The body of a drone's tilting camera, 200 a year. It must keep rain out. Datum: centre of the tilt axis; x right, y up, z along the line of sight, in mm.

- Front and back plates, 110 × 100, seal at z 44.2 and −50.2. Each has four M2.5 screws at (±50, ±45).
- Left: tilt motor, seat at x −52.5, 45 across, 29 mm pilot, four M2.5 on a 34 circle at 45° to the axes. These screws go in from inside, with a driver coming straight through the right wall.
- Right: bearing hub, seat at x 52.5, 41 across, 22 mm pilot, four M2.5 on a 34 circle, on the axes. A lug on it reaches radius 26.
- Yoke arms pass outside x ±56.
- Inside: an optics plate 95.5 × 86.

At 4 g the 1 kg camera loads its two pivots with 40 N in all.

Front and back have the same outline, so the body is a straight tube. An extruded section of 6063 gives it without seams to leak, and the saw sets its 94.4 mm length. A year's need is only about 19 m, so one press run should last for years.

The general wall is 1.8 mm. Each corner is a solid 9 mm block, tapped M2.5 from both ends for the plates, outside the sealed room.

The side walls are drawn in at the middle and 3 mm thick. A 53 mm spot face takes 0.5 mm off each, so the seats lie exactly 105 mm apart whatever the extrusion's tolerance. It also clears the hub's lug.

The left wall has a 29 mm bore and four clearance holes. The right wall has a 22 mm bore and four threads, with 5.2 mm holes between them for the driver. The hub covers those holes once it is on, but laps them by only 0.9 mm. Both seats are metal on metal and their screw holes go right through the walls, so if they were put together dry, rain could creep in here. The motor and the hub are therefore put on with a thin film of neutral-cure silicone sealant all round their seats, and some on the threads of their eight screws. The screws are tightened while it is wet, so that it squeezes out and the seats keep their 105 mm. The body then stands open for a day, so that the vapour of the curing silicone doesn't settle on the lenses.

The film can't close the ways for the leads: a 5 × 3.6 mm slot through the motor's base and the 8.4 mm bore of the shaft in the hub. Nor can it close the motor's own shaft, whose 8.4 mm bore is empty. The designers of the motor and the hub are asked to have all three filled with the same silicone, the hub's shaft only at its outer end, so that the leads can still twist in the rest of the bore as the camera tilts. Rain could also creep past plain shields in the bearings, so they are asked for bearings with rubber seals.

The model, in FreeCAD:

```python
"""Camera housing."""

import math
import FreeCAD as App
import Part
from FreeCAD import Vector

CLEAR = {2: 2.4, 2.5: 2.9, 3: 3.4, 4: 4.5}  # ISO 273 medium clearance holes
PITCH = {2: 0.4, 2.5: 0.45, 3: 0.5, 4: 0.7, 6: 1.0}
DRIVE_PILOT = (29, 5.5)
DRIVE_BASE_BOLT_R = 17
HUB_PILOT = (22, 2)
HUB_ACCESS = 5.2
STOP_LUG = (6, 26)
CAMERA = (110, 100)
CAMERA_AXIS = (-65, -51, 45, 53)  # the back's outside and inside, the face's inside and outside; from the pitch axis
GASKET_SEAT = 0.8
CAMERA_WALL, CAMERA_WAIST, CAMERA_WAIST_HALF = 1.8, 52.5, 27
CAMERA_SCREWS = [(x, y) for y in (-45, 45) for x in (-50, 50)]


def polar(r, angles):
    return [(r * math.cos(math.radians(a)), r * math.sin(math.radians(a))) for a in angles]


def square(r):
    """Four places on a circle, between the axes."""
    return polar(r, (45, 135, 225, 315))


def both_sides(half):
    return [*half, *((-x, y) for x, y in reversed(half) if x)]


XY = App.Placement()
END = App.Placement(Vector(), App.Rotation(Vector(1, 1, 1), 120))  # y and z, seen from +x


def pad(points, start, end):
    """Extrudes the polygon between two heights."""
    corners = [Vector(x, y, start) for x, y in points]
    return Part.Face(Part.makePolygon(corners + corners[:1])).extrude(Vector(0, 0, end - start))


def upright_edges(shape):
    return [e for e in shape.Edges if e.BoundBox.ZLength > 1]


def drill(shape, points, d, start, end, plane=XY):
    for x, y in points:
        hole = Part.makeCylinder(d / 2, abs(end - start), Vector(x, y, min(start, end)))
        shape = shape.cut(hole.transformed(plane.toMatrix()))
    return shape


def tap_blind(shape, points, d, face, depth, plane=XY):
    """A thread of that depth (negative: against the plane's normal), and its pilot two pitches further."""
    shape = drill(shape, points, d, face, face + depth, plane)
    return drill(shape, points, d - PITCH[d], face, face + depth + math.copysign(2 * PITCH[d], depth), plane)


PITCH_HUB_SCREWS = polar(DRIVE_BASE_BOLT_R, range(0, 360, 90))


def housing_shell(back, front):
    x, y, waist, half, wall = CAMERA[0] / 2, CAMERA[1] / 2, CAMERA_WAIST, CAMERA_WAIST_HALF, CAMERA_WALL
    quarter = [(waist + 0.5, half), (x, half + 2), (x, y)]
    inside = [(waist - 2.5, half + 1), (x - wall, half + 4.2), (x - wall, y - 9), (x - 9, y - 9), (x - 9, y - wall)]
    whole = lambda q: both_sides([(a, -b) for a, b in q[::-1]] + q)
    outer = pad(whole(quarter), back, front)
    outer = outer.makeFillet(4, [e for e in upright_edges(outer) if abs(e.CenterOfMass.y) > y - 1])
    inner = pad(whole(inside), back, front)
    inner = inner.makeFillet(1.5, upright_edges(inner))
    return outer.cut(inner)


HOUSING_Z = (CAMERA_AXIS[1] + GASKET_SEAT, CAMERA_AXIS[2] - GASKET_SEAT)

back, front = HOUSING_Z
part = housing_shell(back, front)
for s in (-1, 1):  # spot faces set the width between the motor and the idle hub, which are put on with silicone sealant
    part = drill(part, [(0, 0)], 2 * STOP_LUG[1] + 1, s * CAMERA_WAIST, s * (CAMERA_WAIST + 1), END)
part = drill(part, [(0, 0)], DRIVE_PILOT[0], -CAMERA_WAIST, 0, END)
part = drill(part, square(DRIVE_BASE_BOLT_R), CLEAR[2.5], -CAMERA_WAIST, 0, END)
part = drill(part, [(0, 0)], HUB_PILOT[0], 0, CAMERA_WAIST, END)
part = drill(part, square(DRIVE_BASE_BOLT_R), HUB_ACCESS, 0, CAMERA_WAIST, END)
part = drill(part, PITCH_HUB_SCREWS, 2.5, 0, CAMERA_WAIST, END)
part = tap_blind(part, CAMERA_SCREWS, 2.5, front, -7)
part = tap_blind(part, CAMERA_SCREWS, 2.5, back, 7)

result = part
Part.show(result)
```
